A toy car's salt water cell lifts out as a module. This is its tray. Zero is the plates' centre and the tray's seat in the car; x across, y rearward, z up, in mm.

- Bottom plate: an air cathode, 14 × 15.2 × 0.5, that breathes from below. Felt, 14.8 × 16 and 0.8 pressed, and a second plate lie on it.
- Tabs, 3.8 wide, run 4.6 forward, with undersides at x 3.4, z 1.1 and x −3.4, z 2.4.
- Cover: fits round the tray, 16.9 wide inside. Side windows at y −4 to 0.4, z 1.5 to 3.2.
- Car: ledges at x ±7.3 to 8.5, y −5.2 to 8.2. The floor below spans z −4.5 to −3.4, with a hole 12.6 wide from y −5.2 to 7.7, which narrows forward to 7 wide at y −7.8.
- Contacts lift the tabs with 1.4 N; a thumb presses down with 30 N.
- A child removes the module and opens it without tools.
- Spare brine must stay off the tabs.
- 100,000 a year.

The cathode needs air, so the tray is an open frame, 16.7 by 18.4 mm. Two bearers 1.2 mm wide carry the stack and cover only about a sixth of the cathode. They dip 0.5 mm behind the front wall, so spare brine drips off before it reaches the tabs.

Two prongs hang through the hole in the car's floor and catch its lower edges. When home they stay bent by 0.25 mm, and their 55° ramps keep pulling the tray onto its ledges against the contacts. To let go, each bends 0.65 mm. At 0.8 mm thick and 4 mm long, that is a strain of 1.5 × 0.8 × 0.65 / 4² = 4.9%, which is why I mould the tray in PP.

Between the prongs hangs a knob, 5.2 by 6 mm, that reaches 1.9 mm below the car's floor. A fingertip pushes the module out by it, and it also pulls the tray from its cover. The side walls, 0.9 mm thin, act as springs for two 0.4 mm barbs that click into the cover's windows.

CAD program (build123d, mm):

```python
"""Cell base. An open frame for the stack. A fingertip under its knob pushes the cell out of the car; the same knob pulls it out of the canopy, which is the cover.
Drawn where it sits in the car: the brief's zero is at x 0, y 33.8, z 31 here. The tub is the car's body."""

from math import hypot, radians, tan
from build123d import *

SIDES = (1, -1)                     # left and right
WALL, DRAFT = 1.1, 1
RUN = 0.2
LEAD_IN = 0.3
TUB_Z = 26.5
CELL_Z = 31
FINGER_HOLE = [(3.5, 26), (6.3, 28.6), (6.3, 41.5)]
BASE_X, BASE_Y, BASE_TOP, BASE_SIDE = 8.35, (24.6, 43), 35, 0.9     # the thin sides are the springs of the barbs
BARB, BARB_Y, BARB_Z = 0.4, (30, 34), (32.4, 32.8, 34.2)        # foot, crest and top of the barbs that hold the canopy
BEARER_W, KEEL, GUTTER = 1.2, 0.8, 0.5                          # two bearers carry the stack over the open floor
CATCH_X, CATCH_Y = (5.45, FINGER_HOLE[-1][0] - 0.05), (29.5, 32.5)      # the two prongs that hold the cell in the tub
CATCH_PRELOAD, CATCH_BARB, CATCH_RAMP, CATCH_TIP = 0.25, 0.4, 55, 24.6  # bent so far when home, and so much further to let go
KNOB_X, KNOB_L = 2.6, 6
LAYER = 0.5
TAB_X = 3.4
TAB_W = 3.8
FABRIC_PRESSED = 0.8
STACK_Z = CELL_Z + WALL
ANODE_Z = STACK_Z + LAYER + FABRIC_PRESSED


def rectangle(u, v):
    return [(u[0], v[0]), (u[1], v[0]), (u[1], v[1]), (u[0], v[1])]


def inset(outline, by):
    """The outline with each edge moved inward, by one distance or by one for each edge."""
    n = len(outline)
    by = by if isinstance(by, list) else [by] * n
    edges = list(zip(outline, outline[1:] + outline[:1]))
    hand = 1 if sum(a[0] * b[1] - a[1] * b[0] for a, b in edges) > 0 else -1
    lines = []
    for (a, b), d in zip(edges, by):
        length = hypot(b[0] - a[0], b[1] - a[1])
        nu, nv = hand * (a[1] - b[1]) / length, hand * (b[0] - a[0]) / length
        lines.append((nu, nv, nu * a[0] + nv * a[1] + d))
    return [((c * e - b * f) / (a * e - b * d), (a * f - c * d) / (a * e - b * d)) for (a, b, c), (d, e, f) in zip(lines[-1:] + lines, lines)]


def at_x(x, outline, lean=0):
    """A side view (y, z) set in space; lean splays it."""
    return [Vector(x + lean * y, y, z) for y, z in outline]


def at_y(y, outline):
    """A front view (x, z) set in space."""
    return [Vector(x, y, z) for x, z in outline]


def at_z(z, outline):
    """A plan (x, y) set in space."""
    return [Vector(x, y, z) for x, y in outline]


def face(points):
    return Face(Wire.make_polygon(points))


def facets(*sections):
    """A straight loft through polygons, with flat facets."""
    faces = [face(sections[0]), face(sections[-1])]
    for low, high in zip(sections, sections[1:]):
        for a, b, c, d in zip(low, low[1:] + low[:1], high[1:] + high[:1], high):
            flat = abs((b - a).cross(d - a).normalized().dot(c - a)) < 1e-7
            faces += [face([a, b, c, d])] if flat else [face([a, b, c]), face([a, c, d])]
    return Solid(Shell(faces)).fix()


def drafted(place, outline, start, end, angle=DRAFT):
    """An outline drawn from start to end (at_x, at_y or at_z), narrowing by the draft angle."""
    return facets(place(start, outline), place(end, inset(outline, abs(end - start) * tan(radians(angle)))))


def pair(shape):
    return [shape, shape.mirror(Plane.YZ)]


CATCH_MIDDLE, CATCH_SLOPE = sum(CATCH_Y) / 2, tan(radians(CATCH_RAMP))
CATCH_CREST = (FINGER_HOLE[-1][0] + CATCH_PRELOAD + CATCH_BARB, TUB_Z - CATCH_BARB / CATCH_SLOPE)
KNOB = rectangle((-KNOB_X, KNOB_X), (CATCH_MIDDLE - KNOB_L / 2, CATCH_MIDDLE + KNOB_L / 2))
KNOB_NECK = (KNOB_X + 0.15, CELL_Z - KEEL - 0.8)       # where its stem widens to the bearers, as (x, z)

outline = rectangle((-BASE_X, BASE_X), BASE_Y)
inner, outer = CATCH_X
keel, lean = CELL_Z - KEEL, tan(radians(0.6))
with BuildPart() as part:
    add(facets(at_z(CELL_Z, inset(outline, 0.02)), at_z(BARB_Z[1], outline), at_z(BASE_TOP, inset(outline, 0.03))))
    add(drafted(at_z, inset(outline, [WALL - 0.06, BASE_SIDE - 0.04] * 2), BASE_TOP, CELL_Z, 0.7), mode=Mode.SUBTRACT)
    barb = [(BASE_X - 0.05, BARB_Z[0] - 0.05), (BASE_X + BARB, BARB_Z[1]), (BASE_X + BARB - 0.01, BARB_Z[1] + 0.3), (BASE_X - 0.05, BARB_Z[2])]
    add(pair(facets(at_y(BARB_Y[0], barb), at_y(BARB_Y[1], barb))))
    for x, z in ((TAB_X, STACK_Z), (-TAB_X, ANODE_Z - RUN)):      # notches for the tabs
        add(drafted(at_z, rectangle((x - TAB_W / 2 - 0.15, x + TAB_W / 2 + 0.15), (BASE_Y[0] - 1, BASE_Y[0] + 2)), BASE_TOP + 0.1, z), mode=Mode.SUBTRACT)
    # bearers; a gutter behind the front wall lets spare brine drip out before it reaches the tabs
    front, rear, low = BASE_Y[0] + 0.3, BASE_Y[1] - 0.3, STACK_Z - GUTTER
    bearer = [(front, CELL_Z), (front + 1, keel), (rear - 1, keel), (rear, CELL_Z), (rear, STACK_Z), (front + 2.6, STACK_Z), (front + 2.2, low), (front, low)]
    add(pair(facets(at_x(TAB_X - BEARER_W / 2, bearer), at_x(TAB_X + BEARER_W / 2, bearer))))
    # the catch: two pointed prongs, drawn as moulded; their ramps pull the cell down on its ledges
    ramp = CATCH_CREST[1] + (CATCH_CREST[0] - outer) / CATCH_SLOPE
    prong = [(TAB_X, low), (outer - 0.07, low), (outer, ramp), CATCH_CREST, (inner + 0.5, CATCH_TIP), (inner + 0.1, CATCH_TIP), (inner, keel), (TAB_X, keel)]
    add(pair(facets(*([Vector(x, y + way * (low - z) * lean, z) for x, z in prong] for y, way in zip(CATCH_Y, SIDES)))))
    # knob
    stem = ((low, TAB_X, 0.55), (keel, TAB_X, 0.57), (KNOB_NECK[1], KNOB_NECK[0], 0.58), (CATCH_TIP + WALL, KNOB_X, 0.62))
    add(facets(*(at_z(z, rectangle((-x, x), (CATCH_MIDDLE - t, CATCH_MIDDLE + t))) for z, x, t in stem)))
    add(facets(at_z(CATCH_TIP + WALL, KNOB), at_z(CATCH_TIP + LEAD_IN, inset(KNOB, 0.02)), at_z(CATCH_TIP, inset(KNOB, LEAD_IN))))

result = part.part
```
